- A removable cover over the controllers and, for 86 mm of its length, one half of the dry housing, in the left side of a drone that floods when it dives.
- Positions: outboard from the centre line, and z forward from the plane on which the drone's feet stand, 48 mm behind the trailing edge.
- Opening: 0 to 65 outboard, z 407 to 493; 65 to 196, z 366 to 535; 196 to 231, z 392 to 512.
- The outer face continues the wing: 72 mm above the middle plane at the centre, 55 at 140 outboard, 43 at 200.
- M4 threads at (127, 526), (223, 450) and (128, 376), faces 2.8 mm under the surface, scattered by up to 0.6 mm. There is no room for a thread near the centre line.
- Two other hatches, 1.2 mm thick and screwed down later, border it at z 407 and z 493 between 0 and 65 outboard.
- It rests on a ledge 1.35 mm under the surface, which reaches 8 mm in from the opening's outboard, fore and aft edges, from 73 outboard on, and 8.5 mm round each thread, with a 12 mm recess down to the thread's face. At the centre line a spine 10 mm wide carries it at the same depth.
- Elsewhere keep within 10 mm of the outer surface: foam and plugs lie below. A rib of the wing at 84 outboard comes up to 4 mm under the surface, and foam ahead of z 490, between 7 and 57 outboard, to 6 mm.
- Suction in flight 350 Pa, about 11 N in all. Fresh and salt water. 25 a year.

Three screws hold the outboard part, but the inner end has none. I let the neighbours hold it: two lips, 30 mm wide, reach 7 mm past the seam lines at z 407 and 493. They are 1.5 mm thick and lie 1.35 mm under the surface, so the other hatches close over them flush.

The rest is a 1.2 mm panel, sintered in PA12 because its face curves both ways and only 25 are needed. It covers about 230 × 168 mm, so the wide outboard field gets a grid of ribs: four across and three along, 1.5 mm thick and reaching 8.6 mm under the surface, inside the 10 mm limit.

Pads of 10 mm meet the threaded seats 2.8 mm down. Their 5.5 mm holes would let an M4 screw move by 0.75 mm to find its thread, but its 12 mm washer lies in a 13 mm spot face: 0.5 mm there and 0.15 mm in the washer's 4.3 mm bore leave 0.65 mm, just over the scatter of 0.6 mm. The edge stands 0.5 mm inside the opening all round.

CAD program (CadQuery, mm):

```python
"""Left hatch. Its outer face looks toward -y, from the wing's middle plane at y = 0. It is drawn as the right hatch, with x outboard, and mirrored at the end, so that it lies at negative x."""

import math
import cadquery as cq

EDGE = [(0, 809, 6), (66, 809, 6), (76, 808, 5), (85, 803, 3.8), (93, 794, 2.8), (98, 779, 2.3), (101, 750, 2.1), (111, 704, 1.9), (132, 659, 1.8),
        (175, 607, 1.8), (230, 570, 1.9), (285, 550, 2), (399, 512, 2), (655, 426, 2), (912, 339, 2)]  # x, leading edge z, fullness of the nose
CREST = [(0, 450, 72), (60, 450, 72), (90, 447, 68), (140, 437, 55), (200, 420, 43), (280, 395, 35), (453, 355, 28), (700, 300, 22.5), (912, 255, 18.5)]  # x, crest z, half thickness
TAIL_Z, TAIL_H = 48, 1.6  # trailing edge, left open as a drain
COVE_Z, COVE_H = 183, 15  # edge of the elevon bays
WEDGE_Z = 210  # behind it the section is a plain wedge
NOSE_STATIONS = (0, 24, 46, 60, 69, 77, 84, 89, 93, 96, 98, 99.5, 101, 104, 108, 113, 120, 129, 140, 153, 168, 186, 206, 228, 252, 278, 306, 338, 370, 402)
CHORD_STEPS = (0, 0.04, 0.09, 0.16, 0.25, 0.36, 0.5, 0.66, 0.83, 1, 1.15, 1.35, 1.55, 1.75, 1.9, 2, 2.15, 2.4, 2.7, 3)  # 0 leading edge, 1 crest, 2 wedge, 3 trailing edge
SKIN = 1.15
BOND = 0.2
UNDER = SKIN + BOND  # depth of all that is bonded under a skin
HATCH_SEAM = 0.5
CORNER = 3  # of the lips
SHELL = 1.5  # wall of sintered shells
FAR = 200  # through cuts
HATCH_T, HATCH_R = 1.2, 4
HATCH_RIB_W, HATCH_RIB_H = 1.5, 8  # the ribs' thickness and height; the next line gives each as (x from, x to), (z from, z to)
SIDE_RIBS = [((90, 220), (z, z)) for z in (405, 435, 465, 495)] + [((x, x), (378, z)) for x, z in ((105, 495), (145, 524), (185, 524))]
TAB_X = 65
STEP_X = 196
BAY_HATCH_X = 231
FORE_Z = 535
AFT_Z = 366
FORE_TAB_Z, AFT_TAB_Z, FORE_STEP_Z, AFT_STEP_Z = 493, 407, 512, 392
HATCH_LIP_X, HATCH_LIP_W, HATCH_LIP_L = 25, 30, 7  # a side hatch's lips: middle, width, and reach to each side of the seam
SIDE_SCREWS = [(127, 526), (223, 450), (128, 376)]
SPOT = 0.3
PAD_D = 10
PAD_DEPTH = 2.8
BOSS_DEPTH = 9.8
WASHER_D = 12
HATCH_HOLE = 5.5
CLEAR = {2.2: 2.4, 2.5: 2.9, 3: 3.4, 4: 4.5, 10: 10.5}


def smooth(rows, at):
    """The rows' values at that place, on curves that pass through them and never overshoot."""
    k = min(max(sum(r[0] <= at for r in rows) - 1, 0), len(rows) - 2)

    def slope(i, c):
        p, q = ((rows[j + 1][c] - rows[j][c]) / (rows[j + 1][0] - rows[j][0]) for j in (max(i - 1, 0), min(i, len(rows) - 2)))
        return 2 * p * q / (p + q) if p * q > 0 else 0

    h = rows[k + 1][0] - rows[k][0]
    return [ease((at - rows[k][0]) / h, rows[k][c], h * slope(k, c), rows[k + 1][c], h * slope(k + 1, c)) for c in range(1, len(rows[0]))]


def ease(t, a, rise_a, b, rise_b):
    return (1 + 2 * t) * (1 - t) ** 2 * a + t * (1 - t) ** 2 * rise_a + t * t * (3 - 2 * t) * b + t * t * (t - 1) * rise_b


def station(x):
    return (*smooth(EDGE, abs(x)), *smooth(CREST, abs(x)))


def height(x, z):
    """Half the wing's thickness: an elliptic nose, a smooth run from the crest, and the wedge."""
    edge, full, crest, half = station(x)
    wedge = (COVE_H - TAIL_H) / (COVE_Z - TAIL_Z)
    if z >= crest:
        return half * math.sqrt(max(1 - ((z - crest) / (edge - crest)) ** full, 0))
    if z <= WEDGE_Z:
        return TAIL_H + wedge * (z - TAIL_Z)
    return ease((z - WEDGE_Z) / (crest - WEDGE_Z), height(x, WEDGE_Z), (crest - WEDGE_Z) * wedge, half, 0)


def normal(x, z):
    return cq.Vector(height(x - 0.5, z) - height(x + 0.5, z), -1, height(x, z - 0.5) - height(x, z + 0.5)).normalized()


def spot(x, u):
    edge, _, crest, _ = station(x)
    if u <= 1:
        z = crest + (edge - crest) * math.cos(u * math.pi / 2)
    elif u <= 2:
        z = crest - (crest - WEDGE_Z) * (u - 1)
    else:
        z = WEDGE_Z - (WEDGE_Z - TAIL_Z) * (u - 2)
    return cq.Vector(x, -math.copysign(height(x, z), u), z)


CENTRE = tuple(-x for x in NOSE_STATIONS[:0:-1]) + NOSE_STATIONS


def chord(x, depth, reach=3):
    """The upper surface at one station, sunk by depth; the end stations keep their points in the station's plane."""
    flat = x in (CENTRE[0], CENTRE[-1])
    points = []
    for u in (u for u in CHORD_STEPS if u <= reach):
        at = x
        for _ in range(5 if flat else 1):
            along = spot(at + 0.01, u) - spot(at - 0.01, u)
            p = spot(at, u) + along.cross(spot(at, u + 1e-4) - spot(at, u - 1e-4)).normalized() * depth
            at += x - p.x
        points.append(cq.Vector(x if flat else p.x, p.y, p.z))
    return points


def curve(points):
    return cq.Edge.makeSpline(points, parameters=list(CHORD_STEPS[:len(points)]))


def closed(points):
    """A whole section from its upper half."""
    below = [cq.Vector(p.x, -p.y, p.z) for p in points]
    steps = CHORD_STEPS[:len(points)]
    outline = cq.Edge.makeSpline(below[:0:-1] + points, parameters=[-u for u in steps[:0:-1]] + list(steps))
    return cq.Wire.assembleEdges([outline, cq.Edge.makeLine(points[-1], below[-1])])


def layer(top, bottom):
    """A shell that follows the upper surface between two depths."""
    wires = []
    for x in CENTRE:
        a, b = chord(x, top), chord(x, bottom)
        wires.append(cq.Wire.assembleEdges([curve(a), cq.Edge.makeLine(a[-1], b[-1]), curve(b), cq.Edge.makeLine(b[0], a[0])]))
    return cq.Workplane(obj=cq.Solid.makeLoft(wires))


def core(depth, reach=2.4):
    """All of the wing that lies deeper than depth."""
    return cq.Workplane(obj=cq.Solid.makeLoft([closed(chord(x, depth, reach)) for x in CENTRE]))


def peg(x, z, d, start, end):
    """A cylinder square to the upper surface, between two heights over it."""
    seat = cq.Plane(origin=(x, -height(x, z), z), normal=normal(x, z))
    return cq.Workplane(seat).workplane(offset=start).circle(d / 2).extrude(end - start)


# The hatch's outline (x, z), half a seam's gap inside the opening
S = HATCH_SEAM
SIDE_HATCH = [
    (S, FORE_TAB_Z - S), (TAB_X + S, FORE_TAB_Z - S), (TAB_X + S, FORE_Z - S),
    (STEP_X - S, FORE_Z - S), (STEP_X - S, FORE_STEP_Z - S), (BAY_HATCH_X - S, FORE_STEP_Z - S),
    (BAY_HATCH_X - S, AFT_STEP_Z + S), (STEP_X - S, AFT_STEP_Z + S), (STEP_X - S, AFT_Z + S),
    (TAB_X + S, AFT_Z + S), (TAB_X + S, AFT_TAB_Z + S), (S, AFT_TAB_Z + S),
]
plan = cq.Workplane("XZ").polyline(SIDE_HATCH).close().extrude(FAR).edges("|Y").fillet(HATCH_R)


def hatch(screws, ribs):
    inside = core(HATCH_T / 2)
    lines = cq.Workplane("XZ")
    for xs, zs in ribs:
        lines = lines.union(
            cq.Workplane("XZ")
            .center(sum(xs) / 2, sum(zs) / 2)
            .rect(xs[1] - xs[0] + HATCH_RIB_W, zs[1] - zs[0] + HATCH_RIB_W)
            .extrude(FAR)
        )
    cover = layer(0, HATCH_T).intersect(plan)
    cover = cover.union(inside.intersect(lines).cut(inside.translate((0, HATCH_RIB_H, 0))))
    for x, z in screws:
        cover = (
            cover.union(peg(x, z, PAD_D, -PAD_DEPTH, -HATCH_T + SPOT))
            .cut(peg(x, z, WASHER_D + HATCH_HOLE - CLEAR[4], -SPOT, 2))
            .cut(peg(x, z, HATCH_HOLE, -BOSS_DEPTH, 0))
        )
    return cover


def make_right_hatch():
    """Two lips reach under the nose and rear hatches, which hold its inner end down"""
    lips = (
        cq.Workplane("XZ")
        .pushPoints([(HATCH_LIP_X, FORE_TAB_Z), (HATCH_LIP_X, AFT_TAB_Z)])
        .rect(HATCH_LIP_W, 2 * HATCH_LIP_L)
        .extrude(FAR)
        .edges("|Y")
        .fillet(CORNER)
    )
    cover = layer(HATCH_T / 2, UNDER + SHELL).intersect(lips)
    cover = cover.cut(layer(0, UNDER).cut(plan))
    return cover.union(hatch(SIDE_SCREWS, SIDE_RIBS))


result = make_right_hatch().mirror("YZ")
```
